The big handle of a pool cleaner catches on ladder rails and step edges. It needs a guard along its outer edge that turns the cleaner away and leaves no mark.

- Coordinates from the foot's centre on the floor: x toward the cleaner's travel, z up, in mm.
- Seat on the handle: a smooth curve through (-74, 126), (-60, 160), (-24, 190), (38, 206) and (79, 208.5). The handle is 32 to 36 mm wide there, but its back is round: the seat's flat is only about 11 mm wide along the top and 16 mm at the lower end.
- At each end the handle has a ramp 15 mm wide that rises about 5 mm above the seat.
- The handle is a 2.5 mm shell in two halves that meet on the centre plane and are cemented for good. They may close on the guard.
- A worn guard must be replaceable from outside, by hand.
- Sun, chlorinated water, light knocks from a 1.6 kg cleaner.
- Quantity: 40,000 a year.

Since the shell never opens again, the guard must go in and out through its wall. Four studs under the strip do this. Each has a 5 mm neck and a 7.2 mm head that ends in a cone. At first assembly the halves simply close round the necks. Later the soft heads pull out, and the cones of a new guard push in.

TPU is soft enough for that and for a vinyl liner. It is injection moulded, parted along the crest and gated on the seat near (-24, 190). The strip is thickest there, nearly 11 mm; gated at a thin end, which sets first, it could not be packed and would sink.

The strip is 15 mm wide, like the ramps. Along the top its sides overhang the seat's flat by up to 2 mm, with about 1 mm of room under them, too little for a rail to enter. It stands 5.5 to 6 mm proud at its ends, so rubber and not shell touches first, and about 10 mm proud round the bend, which trails in travel and meets an obstacle when the cleaner swings round. Its crowned section gives a rail no edge to catch on. The necks are 2.8 mm long in a 2.5 mm wall, which leaves room for moulding tolerance.

The part in CadQuery (millimetres):

```python
"""Front bumper. It is named for the handle's side of the cleaner, at -x, which trails in travel."""

import cadquery as cq

WALL = 2.5
FRONT_SEAT = [(-74, 126), (-69, 143), (-60, 160), (-44, 178), (-24, 190), (2, 199.5), (38, 206), (79, 208.5)]
FRONT_CREST = [(-80, 127), (-78, 147), (-68, 166), (-51, 186), (-28, 200), (0, 209), (37, 214), (79, 214)]
FRONT_HALF = 7.5
CROWN = [(0, 1), (0.4, 0.9), (0.75, 0.62), (1, 0.22)]
FRONT_STUDS = (0.07, 0.36, 0.65, 0.93)  # share of the seat's length
STUD_D, STUD_HEAD_D, STUD_HEAD_T, STUD_PLAY = 5, 7.2, 3.5, 0.1


def side_outline(y, *runs):
    """A closed outline in x and z at y: a spline through each run of points, and straight lines between the runs."""
    runs = [[cq.Vector(x, y, z) for x, z in run] for run in runs]
    edges = []
    for run, following in zip(runs, runs[1:] + runs[:1]):
        edges += [cq.Edge.makeSpline(run), cq.Edge.makeLine(run[-1], following[0])]
    return cq.Wire.assembleEdges(edges)


def turned(points, plane):
    """A round body about the plane's x axis, from points (along, radius)."""
    return cq.Workplane(plane).polyline(points).close().revolve(360, (0, 0, 0), (1, 0, 0))


def studs_along(seat, shares, outward):
    """A plane for each stud of a bumper, on its seat, with x pointing into the body."""
    curve = cq.Edge.makeSpline([cq.Vector(x, 0, z) for x, z in seat])
    planes = []
    for share in shares:
        along = curve.tangentAt(share)
        planes.append(cq.Plane(curve.positionAt(share), along.cross(cq.Vector(0, -outward, 0)), along))
    return planes


STUDS = studs_along(FRONT_SEAT, FRONT_STUDS, 1)


def crowned(seat, crest, half, taper, crown=CROWN, count=12):
    """A strip on its seat that rises to the crest in the middle; its ends draw in by taper toward the sides."""
    base, top = (cq.Edge.makeSpline([cq.Vector(*p) for p in run]) for run in (seat, crest))
    sections = []
    for across, height in [(-a, h) for a, h in crown[:0:-1]] + crown:
        short = taper * across ** 2 / base.Length()
        shares = [short + (1 - 2 * short) * k / count for k in range(count + 1)]
        low = [base.positionAt(u) for u in shares]
        high = [p + (top.positionAt(u) - p) * height for p, u in zip(low, shares)]
        sections.append(side_outline(across * half, [(p.x, p.y) for p in low], [(p.x, p.y) for p in high[::-1]]))
    return cq.Workplane(obj=cq.Solid.makeLoft(sections))


def studs(planes, half):
    """Studs that the two halves of the body close on. A worn bumper pulls out, and the cones of a new one push in."""
    neck = WALL + 3 * STUD_PLAY
    return [turned([(-1, 0), (-1, STUD_D / 2), (neck, STUD_D / 2), (neck, half), (neck + 0.8, half), (neck + STUD_HEAD_T, STUD_D / 2 - 0.5), (neck + STUD_HEAD_T, 0)], plane) for plane in planes]


result = crowned(FRONT_SEAT, FRONT_CREST, FRONT_HALF, 3)
for stud in studs(STUDS, STUD_HEAD_D / 2):
    result = result.union(stud)
```
